Through the middle of a robot joint runs a bundle of wires 4.5 mm thick, which twists by up to a turn either way. Round it spins a hollow motor shaft at 2,000 rpm. Design the tube that keeps them apart. It turns slowly with the joint's output and carries an encoder ring.

Heights are from the joint's seam, positive toward the motor:

- Output flange: a 20 mm bore from -11.8 to -4.5, with a stop at -11.8 that leaves 18 mm open.
- Motor shaft: 21 mm bore.
- Ball bearing, 20 mm bore, from 128 to 132.
- Encoder ring on a hub, 20 mm bore, from 137.9 to 143.1, held by an M2 set screw. It must run true beside its reader.

The only torque is bearing drag. Wires are threaded through at assembly. 200 a year.

Everything here hangs on the outside diameter: flange, bearing and encoder all have 20 mm bores, while the shaft leaves only 21. So the tube is ground to 19.96 mm over its whole length. That lets it slide through the bearing, leaves a film for retaining compound in the flange, and clears the shaft by 0.5 mm all round.

The bore is 18 mm, flush with the opening in the flange, so wires meet no step. It gives the 4.5 mm bundle room to wind up. The wall is then about 1 mm. In stainless steel it stands the point of the set screw, and drawn tube comes close to size, ready for facing and grinding.

It is 155.4 mm long, from the flange's stop to 0.5 mm past the encoder's hub. Both ends are chamfered: inside so that no edge cuts a wire, outside to lead into the bearing.

The part in build123d (millimetres):

```python
"""Large cable tube."""

from dataclasses import dataclass
from build123d import *

@dataclass(frozen=True)
class ShaftEnd:
    """What a motor shaft carries at its cap end; the large and medium joints have the same"""
    name: str
    tube_bearing: tuple   # number, outside
    circlip: tuple        # DIN 471: groove diameter, thickness
    encoder: tuple        # reader, its radius between the two pole tracks, radius of the ring


LARGE_END = ShaftEnd("Large", (6704, 27), (28.6, 1.5), ("iC-MU150", 13.5, 17.25))


@dataclass(frozen=True)
class JointSize:
    """One size of arm joint. z runs from the seam to the cap and x along the branch."""
    name: str
    radius: float         # housing
    crossing: float       # seam to the branch's axis
    crown: float          # branch's axis to the top of the cap
    rim_slope: float      # of the face under the cap
    spigot: tuple         # radius, length
    seam_screws: tuple    # thread, length, count
    gear_radii: tuple     # pitch circle, roller race, outside
    gear_levels: tuple    # tops of circular spline, inner ring, outer ring and flexspline brim
    output_screws: tuple  # thread, length, count, radius
    gear_screws: tuple
    shield_screws: tuple
    stator: tuple         # bore radius, outer radius, bottom, top
    rotor_seat: float     # radius
    bearing: tuple        # number, bore, outside
    torque: tuple         # rated and peak, N m
    speed: float          # degrees a second
    gear_grams: tuple     # flexspline, wave generator, circular spline, outer and inner ring
    motor_grams: tuple    # stator, rotor
    end: ShaftEnd
    clutch_newtons: int   # of the brake's spring: the star slips at 4, 1.9 and 0.7 N m, a fifth over what the peak torque needs

    @property
    def band_seat(self):
        return self.radius - 1.5

    @property
    def band_length(self):
        return self.spigot[1] - 1.5

    @property
    def tube_radius(self):
        return self.bearing[1] / 2 - 2.5

    @property
    def hub_radius(self):
        """Of the brake hub, and of the shaft under its seal."""
        return self.bearing[1] / 2 + 2.5

    @property
    def clutch_radius(self):
        return self.hub_radius + 6

    @property
    def cam_top(self):
        return self.gear_levels[0] + 5

    @property
    def seal_plate_radius(self):
        return self.gear_screws[3] - self.gear_screws[0]

    @property
    def branch_eye(self):
        return self.radius - 12, 5

    @property
    def shield_z(self):
        return self.stator[3] + 3

    @property
    def shield_top(self):
        return self.shield_z + BEARING_WIDTH

    @property
    def board_z(self):
        return self.shield_top + LOWER_POST

    @property
    def board_radius(self):
        return self.radius - 7.5

    @property
    def board_flat(self):
        return self.radius - 19

    @property
    def lead_radius(self):
        return self.stator[1] - 5.5

    @property
    def brake_radius(self):
        return self.bearing[2] / 2 + 11


LARGE = JointSize("Large", 75, 82, 94, 16, (67.5, 13), (4, 12, 12), (40.5, 53, 66), (20, 38, 40, 44),
                  (5, 35, 12, 47), (5, 35, 12, 60.5), (4, 16, 6, 64), (40, 57.5, 66, 105), 22, (6805, 25, 37), (216, 330), 120,
                  (210, 500, 410, 660, 460), (800, 270), LARGE_END, 345)
BEARING_WIDTH = 7
LOWER_POST = 20
BOARD = 1.6
SLIP = 0.02


def outline(points, plane=Plane.XY):
    """A closed sketch through (u, v) or (u, v, corner radius)."""
    points = list(points)
    if sum(a[0] * b[1] - b[0] * a[1] for a, b in zip(points, points[1:] + points[:1])) < 0:
        points.reverse()
    with BuildSketch(plane) as sketch:
        Polygon(*[p[:2] for p in points], align=None)
        for u, v, radius in (p for p in points if len(p) == 3):
            fillet(sketch.vertices().sort_by_distance((u, v, 0))[0], radius)
    return sketch.sketch


def half_section(points):
    """The (radius, z) section of a turned shape."""
    return outline(points, Plane.XZ)


j = LARGE

bore, outer, bottom, top = j.tube_radius - 1, j.tube_radius - SLIP, 1.2 - j.spigot[1], j.board_z + BOARD + 7
with BuildPart() as tube:
    revolve(half_section([(bore, bottom + 0.4), (bore + 0.4, bottom), (outer - 0.2, bottom), (outer, bottom + 0.6), (outer, top - 0.6), (outer - 0.2, top),
                          (bore + 0.4, top), (bore, top - 0.4)]), Axis.Z)

result = tube.part
```
